The upright fin of a model aeroplane is built as two halves glued at x 0; this note covers the right one. Datum: the tail boom's rear end, on its axis; y forward, z up, mm.

- Boom: Ø20, leaving the foot at y 136. A collar caps the foot there: Ø33, over a cone Ø29.9 to 26.7, 8 long.
- Two Ø4 carbon tubes, bore 2.5, z −14 to 238, at y 27 (through the boom) and −24.
- Tailplane seat: z 225.
- Rudder: hinge line y −56, z 22 to 222, ±25°; its front edge falls back 14° each side. Hinge leaves 12 × 10 × 1 at z 48, 128, 198.
- Rudder servo: x 0–12, y −7 to 16, z 66–92.
- Elevator servo: 23 × 12, across the fin, x −5 to 17, its gear cap to x 21, centred at y 49, z 66, its front end 53° down.
- Two servo sockets, 4.4 × 10 × 20, glued to this half's flat face: x −4.4 to 0, centred at y −5 and 9, z 28 to 48. They lie in a nest that opens on the left half's outer side, where the servos unplug; their leads run on into the boom.

Both servos must come out for repair. Side load is 9 N at mid-height. Light weight matters most here. 3,000 yearly.

Weight at the tail has a long lever, so the half is moulded bead foam, cored from the glued face to leave a 3.2 mm outer wall. The cells and the boom socket open toward x 0, so a two-part mould releases them.

The carbon tubes lie in half-round grooves. The side load of 9 N at about 115 mm gives 1 N m; shared by two tubes of 5.3 mm³ each, that is about 95 MPa, so the foam does not bend alone.

This half of the blade is 10.5 mm thick low down and 9 mm at the top. The servos' cases therefore stand 2 and 7 mm proud, and the elevator servo's gear cap 11 mm, which costs less drag than a thicker fin. Both servo pockets open on the outer side, so a servo can be changed without parting the halves.

The rear edge falls back 14° from the hinge line. With the rudder's own 14° that gives 28°, enough for its 25°. Each hinge slot lies half in this piece.

The part in CadQuery (millimetres):

```python
"""Right fin half.

x = 0 is the glued face, +x right, +y forward and z up. The origin is the whole aircraft's:
the brief's datum, the boom's rear end on its axis, lies here at y = -872, z = 42.
"""

import math
import cadquery as cq

FOAM_DRAFT = 1.5
SHUT_OFF = 5  # the lean of an opening's edges, where the mould's halves shut on each other
GLUE = 0.1  # room for glue round an inlaid piece
TRAILING_EDGE = 3  # thickness
BOOM_D = 20
BOOM_Z = 42
BOOM_Y = -872
REAR_COLLAR = (24, 23.5, 33, 6, 8)
COLLAR_WALL = 1.5
FOOT_ROWS = [(-736, 25.5, 58.5, 16.5, BOOM_Z, 2, 2), (-752, 21, 64, 21, BOOM_Z, 2, 2), (-776, 19, 67, 23, BOOM_Z, 2, 2), (-830, 20, 66, 21, BOOM_Z, 2, 2),
             (-885, 22, 63, 17, BOOM_Z, 2, 2), (-916, 26, 59, 11, BOOM_Z, 2, 2), (-930, 33, 52, 4, BOOM_Z, 2, 2)]
FIN_ROWS = [(44, -754, -968, 10.5), (68, -772, -968, 10.5), (82, -781, -968, 10.5), (102, -788, -968, 10.5), (274, -831, -966, 9)]
FIN_SKIN = [(90, 0.28), (75, 0.56), (55, 0.86), (33, 1), (18, 0.93), (8, 0.72), (2.5, 0.43)]  # per cent of the chord, share of the half thickness
RUDDER_Y, RUDDER_Z, RUDDER_HINGES, RUDDER_HORN_Z = -928, (64, 264), (90, 170, 240), 140
RUDDER_HORN_SEAT, RUDDER_HORN_SCREW = 3.5, 11  # from the axis to the horn's base, and back to its screw
FIN_WALL = 3.2
FIN_CELLS = [[(-801, 125), (-835, 262), (-840, 262), (-840, 125)], [(-850, 145), (-850, 262), (-891, 262), (-891, 145)],
             [(-782, 64), (-794, 90), (-840, 90), (-840, 64)], [(-901, 34), (-901, 262), (-914, 262), (-914, 34)]]
FOOT_CELL = (-760, -834, 37, 34)  # round the boom, between its two glued lengths: from, to, diameters
FIN_ROD_D = 4
FIN_ROD_Y = (-845, -896)
FIN_ROD_Z = (28, 280)
FIN_NEST = ((-886, -854), (64, 107))
TAIL_SEAT = 267
HINGE_W = 12
HINGE_LEAF = 10
HINGE_T = 1
HINGE_GAP, HINGE_BEVEL = 1, 14
HINGE_SLOT, KNUCKLE_ROOM = (HINGE_W + 0.6, HINGE_T + 2 * GLUE), (1.6, 9)  # each leaf is glued into a slot on both faces; the knuckle lies in a notch: deep, high
SERVO_L, SERVO_W, SERVO_OFFSET = 23, 12, 5.5  # 9 g micro servo; the output stands off the case's middle
SERVO_BOTTOM = -28.7
SERVO_LUG = -12.7
LUG_SPAN = 32
LUG_T = 2
ARM_R = 12
ROD_STEP = 3.5
ROD_L = 60
HORN_HOLE = (6, -11)


def tan(degrees):
    return math.tan(math.radians(degrees))


def running_total(lengths):
    """The sums so far, from 0."""
    sums = [0]
    for length in lengths:
        sums.append(sums[-1] + length)
    return sums


def rectangle(u0, u1, v0, v1):
    return [(u0, v0), (u1, v0), (u1, v1), (u0, v1)]


def both_sides(edge):
    """A closed outline from its right half."""
    return [*edge, *((-u, v) for u, v in reversed(edge))]


def grown(outline, amount):
    """A polygon with each edge moved outward, its corners kept sharp."""
    sides = list(zip(outline, [*outline[1:], outline[0]]))
    amount *= math.copysign(1, sum(a[0] * b[1] - a[1] * b[0] for a, b in sides))
    normals = [((b[1] - a[1]) / math.dist(a, b), (a[0] - b[0]) / math.dist(a, b)) for a, b in sides]
    corners = []
    for (u, v), (p, q), (r, s) in zip(outline, [normals[-1], *normals], normals):
        k = amount / (1 + p * r + q * s)
        corners.append((u + k * (p + r), v + k * (q + s)))
    return corners


def prism(plane, outline, depth, draft):
    """A polygon pushed along the plane's normal, or against it if depth is negative. Draft widens it on the way."""
    return (
        cq.Workplane(plane)
        .polyline(outline).close()
        .workplane(offset=depth)
        .polyline(grown(outline, abs(depth) * tan(draft))).close()
        .loft(ruled=True)
    )


def round_bar(start, end, d, end_d=None):
    """A cylinder or cone from point to point."""
    start = cq.Vector(start)
    way = cq.Vector(end) - start
    if end_d:
        return cq.Solid.makeCone(d / 2, end_d / 2, way.Length, start, way)
    return cq.Solid.makeCylinder(d / 2, way.Length, start, way)


def evenly(rows, count):
    """Rows at even steps, on curves that pass through the given ones and never overshoot them."""
    steps = [math.hypot(b[0] - a[0], max(abs(v - u) for u, v in zip(a[1:4], b[1:4]))) for a, b in zip(rows, rows[1:])]
    rates = [[(v - u) / h for u, v in zip(a, b)] for a, b, h in zip(rows, rows[1:], steps)]
    slopes = [rates[0], *([2 * p * q / (p + q) if p * q > 0 else 0 for p, q in zip(a, b)] for a, b in zip(rates, rates[1:])), rates[-1]]
    out = []
    for i in range(count):
        s, k = i * sum(steps) / (count - 1), 0
        while k < len(steps) - 1 and s > steps[k]:
            s, k = s - steps[k], k + 1
        t, h = s / steps[k], steps[k]
        out.append([(1 + 2 * t) * (1 - t) ** 2 * a + t * (1 - t) ** 2 * h * p + t * t * (3 - 2 * t) * b + t * t * (t - 1) * h * q
                    for a, b, p, q in zip(rows[k], rows[k + 1], slopes[k], slopes[k + 1])])
    return out


def flank(y, bottom, top, half, widest, below, above):
    """The right side of a cross-section, from keel to crown. It leaves the centre seam at the draft angle."""
    fine, lean = [], tan(FOAM_DRAFT)
    for k in range(401):
        turn = math.pi * (k / 400 - 0.5)
        high, power = (top - widest, above) if turn > 0 else (bottom - widest, below)
        x = half * math.cos(turn) ** (2 / power) if 0 < k < 400 else 0
        fine.append(cq.Vector(x, y, widest + (high - math.copysign(lean * x, high)) * abs(math.sin(turn)) ** (2 / power)))
    run = running_total((b - a).Length for a, b in zip(fine, fine[1:]))
    points, i = [fine[0]], 0
    for k in range(1, 16):
        s = run[-1] * k / 16
        while run[i + 1] <= s:
            i += 1
        points.append(fine[i] + (fine[i + 1] - fine[i]) * ((s - run[i]) / (run[i + 1] - run[i])))
    points.append(fine[-1])
    ways = [cq.Vector(way, 0, lean).normalized() * (run[-1] / 16) for way in (1, -1)]
    return cq.Edge.makeSpline(points, tangents=ways, parameters=list(range(17)), scale=False)


def streamlined(rows, count):
    """The right half of a smooth body along Y through its rows."""
    sections = []
    for row in evenly(rows, count):
        right = flank(*row)
        sections.append(cq.Wire.assembleEdges([right, cq.Edge.makeLine(right.endPoint(), right.startPoint())]))
    body = cq.Solid.makeLoft(sections)
    seam, *others = sorted(body.Faces(), key=lambda face: face.Center().x)
    return cq.Solid.makeSolid(cq.Shell.makeShell([cq.Face.makeFromWires(seam.outerWire()), *others]))


def side_view(x):
    """The plane for outlines in (y, z)."""
    return cq.Plane((x, 0, 0), (0, 1, 0), (1, 0, 0))


# only the rudder servo's height is given: the short pushrod sets it fore and aft
drop = -SERVO_W / 2 - ARM_R + RUDDER_HORN_SEAT - HORN_HOLE[1]
RUDDER_SERVO = (SERVO_W / 2, RUDDER_Y + HORN_HOLE[0] - RUDDER_HORN_SCREW + math.sqrt(ROD_L**2 - drop**2), RUDDER_HORN_Z - ROD_STEP)
ELEVATOR_SERVO = (23.5, -826, 112)


def hinge_bevel(low, high):
    """All that lies behind the fin's V-faced edge at the rudder's hinge line."""
    edge, lean = HINGE_GAP / 2, 30 * tan(HINGE_BEVEL)
    outline = [(0, edge), (30, edge + lean), (30, -70), (-30, -70), (-30, edge + lean)]
    return cq.Workplane("XY", origin=(0, RUDDER_Y, low)).polyline(outline).close().extrude(high - low)


def hinge_slot(z, out):
    """A slot for a hinge leaf ahead of the hinge line, with room for the knuckle. out: how far it runs on across that line."""
    (w, t), (deep, high), end = (size / 2 for size in HINGE_SLOT), KNUCKLE_ROOM, HINGE_LEAF + 0.3
    edge = [(t, end), (t + 0.08, deep), (high / 2, deep), (high / 2, -out)]
    return cq.Workplane("XY", origin=(0, RUDDER_Y, z - w)).polyline(both_sides(edge)).close().extrude(2 * w)


def rudder_servo_pocket(depth):
    """The nest of a servo that lies on its side, with room for its lugs and its arm."""
    front, rear, lug = SERVO_OFFSET + SERVO_L / 2 + 0.2, SERVO_OFFSET - SERVO_L / 2 - 0.2, (LUG_SPAN - SERVO_L) / 2
    low, high = SERVO_LUG - 0.6, SERVO_LUG + LUG_T + 0.6
    outline = [(SERVO_BOTTOM - 0.2, rear), (low, rear), (low, rear - lug), (5, rear - lug), (5, front),
               (high, front), (high, front + lug), (low, front + lug), (low, front), (SERVO_BOTTOM - 0.2, front)]
    x, y, z = RUDDER_SERVO
    return prism(cq.Plane((x - SERVO_W / 2, y, z), (0, 0, 1), (-1, 0, 0)), outline, -depth, FOAM_DRAFT)


def elevator_servo_pocket(floor, span, depth):
    x, y, z = ELEVATOR_SERVO
    outline = rectangle(SERVO_OFFSET - span / 2 - 0.2, SERVO_OFFSET + span / 2 + 0.2, -SERVO_W / 2 - 0.2, SERVO_W / 2 + 0.2)
    return prism(cq.Plane((x + floor, y, z), (0, 3, -4), (1, 0, 0)), outline, depth, FOAM_DRAFT)


def side_cut(outline, draft=0.5):
    """A cut across the right fin half that opens outward."""
    return prism(side_view(-1), outline, 72, draft)


def spigot(collar, y, way):
    """The right half of the foam cone that a boom collar caps."""
    length, small, large, _, reach = collar
    mouth = large - 2 * COLLAR_WALL - GLUE
    cone = round_bar((0, y, BOOM_Z), (0, y + way * reach, BOOM_Z), mouth, mouth - (large - small) * reach / length)
    right = cq.Workplane(side_view(0)).center(y, BOOM_Z).rect(4 * reach, 2 * large).extrude(large)
    return cq.Workplane(obj=cone).intersect(right)


def fin_section(z, front, rear, half):
    shares = [(100, TRAILING_EDGE / 2 / half), *FIN_SKIN, (0, 0)]
    steps = running_total(math.hypot((a[0] - b[0]) / 100, 0.07 * (a[1] - b[1])) for a, b in zip([(100, 0.12), *shares[1:]], shares[1:]))
    side = cq.Edge.makeSpline([cq.Vector(half * h, front + (rear - front) * c / 100, z) for c, h in shares], parameters=steps)
    nose, heel = cq.Vector(0, front, z), cq.Vector(0, rear, z)
    return cq.Wire.assembleEdges([side, cq.Edge.makeLine(nose, heel), cq.Edge.makeLine(heel, side.startPoint())])


def fin_ducts():
    """For the leads: from the boom's end up to the sockets' nest, and from there to the servos"""
    foot, (rear, _), (low, _) = RUDDER_SERVO[2] + SERVO_BOTTOM, *FIN_NEST
    return [prism(side_view(6), [(rear, 34), (BOOM_Y + 2, 34), (BOOM_Y + 2, 57), (BOOM_Y + 13, 57), (BOOM_Y + 13, low + 2), (rear, low + 2)], -7, SHUT_OFF),
            prism(side_view(5.5), rectangle(rear, ELEVATOR_SERVO[1] - 2, foot - 9, foot + 1), -6.5, SHUT_OFF)]


fin_skin = cq.Workplane(obj=cq.Solid.makeLoft([fin_section(*row) for row in FIN_ROWS], True))

# The right half of fin and foot, with the spigot for the collar
fin = (
    fin_skin
    .cut(hinge_bevel(RUDDER_HORN_Z - 110, RUDDER_HORN_Z + 140))
    .cut(side_cut([(RUDDER_Y + 16, 40), (RUDDER_Y + 16, 52), (RUDDER_Y + 2, RUDDER_Z[0] - 2), (RUDDER_Y - 9, RUDDER_Z[0] - 2), (RUDDER_Y - 9, 40)]))
    .cut(side_cut(rectangle(-980, -800, TAIL_SEAT, TAIL_SEAT + 12)))
    .union(streamlined(FOOT_ROWS, 16))
    .union(spigot(REAR_COLLAR, FOOT_ROWS[0][0], 1))
)

fin = (
    fin
    .cut(rudder_servo_pocket(SERVO_W + 4))
    .cut(elevator_servo_pocket(SERVO_BOTTOM, SERVO_L, 26))
    .cut(elevator_servo_pocket(SERVO_LUG, LUG_SPAN, 10))
)

# Boom socket, lead ducts, cells, rod grooves and hinge slots, alike in both halves
room = cq.Workplane(obj=round_bar((0, BOOM_Y, BOOM_Z), (0, FOOT_ROWS[0][0] + REAR_COLLAR[0], BOOM_Z), BOOM_D + GLUE))
room = room.union(round_bar((0, FOOT_CELL[0], BOOM_Z), (0, FOOT_CELL[1], BOOM_Z), *FOOT_CELL[2:]))
for duct in fin_ducts():
    room = room.union(duct)
for cell in FIN_CELLS:
    room = room.union(fin_skin.translate((-FIN_WALL, 0, 0)).intersect(prism(side_view(-1), cell, 12, -FOAM_DRAFT)))
for y in FIN_ROD_Y:
    room = room.union(round_bar((0, y, FIN_ROD_Z[0]), (0, y, FIN_ROD_Z[1]), FIN_ROD_D + GLUE))
for z in RUDDER_HINGES:
    room = room.union(hinge_slot(z, 2))

result = fin.cut(room)
```
